Design the target that tells a fixed inductive switch when a robot's column stands in line with its aisle. The column turns on a table 24 mm thick; use the table's top and the swivel axis as datums. The switch's face is 18 × 18 mm, 302 mm in front of the axis, 3 to 21 mm below the table's top, with its centre 5 mm to one side. It wants steel at 3 mm distance. It should be on within 3° of straight and off beyond 8°. The table has two M5 threads, 24 mm apart and 133 mm in front of the axis, and ends at 150 mm; the column's foot covers it up to 110 mm. Ten pieces a year.

The target has to reach 149 mm beyond the table and then face the switch. A strip of 4 mm S235, laser-cut and bent once, does both, and steel gives the switch its full range.

The flat part starts 120 mm from the axis, 10 mm clear of the column's foot. The bent leg's outer face is at 299 mm, which gives the 3 mm gap, and it hangs down to the level of the table's underside, past the switch's lower edge. If the strip shakes, it moves up and down, and the gap hardly changes.

The width sets the angles. At 46 mm the flag covers the switch's centre up to 18 mm of swing one way and 28 mm the other: 3.5° and 5.4°. It has left the whole face by 37 mm, or 7.1°. Two 5.5 mm holes take the M5 screws.

CAD program (build123d, mm):

```python
"""Home flag."""

from build123d import *

UP = (0, 0, 1)
SIDES = (-1, 1)


def both(*sizes):
    return [side * size for size in sizes for side in SIDES]


CLEAR = {3: 3.4, 4: 4.5, 5: 5.5, 6: 6.6, 8: 9, 10: 11, 12: 13.5, 16: 17.5}
SENSE = 3
POST_AT = (-5, -320)
SWITCH_NOSE = 18
TABLE_T = 24
HOME_FLAG_W, HOME_FLAG_T, HOME_FLAG_ROOT, HOME_FLAG_HOLES = 46, 4, -120, [(x, -133) for x in both(12)]


def facing(points, way):
    """A place at each point, with its z along way."""
    return [Plane(origin=point, z_dir=way).location for point in points]


def level(points, z):
    return [(x, y, z) for x, y in points]


def drill(points, way, d, depth):
    """Holes into a face that looks along way."""
    with Locations(*facing(points, way)):
        Cylinder(d / 2, depth, align=(Align.CENTER, Align.CENTER, Align.MAX), mode=Mode.SUBTRACT)


def strip(points, radius, thickness, plane):
    """The section of a bent sheet: points on its middle line, radius inside the bends."""
    with BuildSketch(plane) as section:
        with BuildLine():
            FilletPolyline(*points, radius=radius + thickness / 2)
        trace(line_width=thickness)
    return section.sketch


HOME_FLAG_Y = POST_AT[1] + SWITCH_NOSE + SENSE + HOME_FLAG_T / 2
HOME_FLAG_LINE = [(HOME_FLAG_ROOT, HOME_FLAG_T / 2), (HOME_FLAG_Y, HOME_FLAG_T / 2), (HOME_FLAG_Y, -TABLE_T)]

with BuildPart() as flag:
    extrude(strip(HOME_FLAG_LINE, HOME_FLAG_T, HOME_FLAG_T, Plane.YZ), HOME_FLAG_W / 2, both=True)
    drill(level(HOME_FLAG_HOLES, HOME_FLAG_T), UP, CLEAR[5], HOME_FLAG_T)

result = flag.part
```
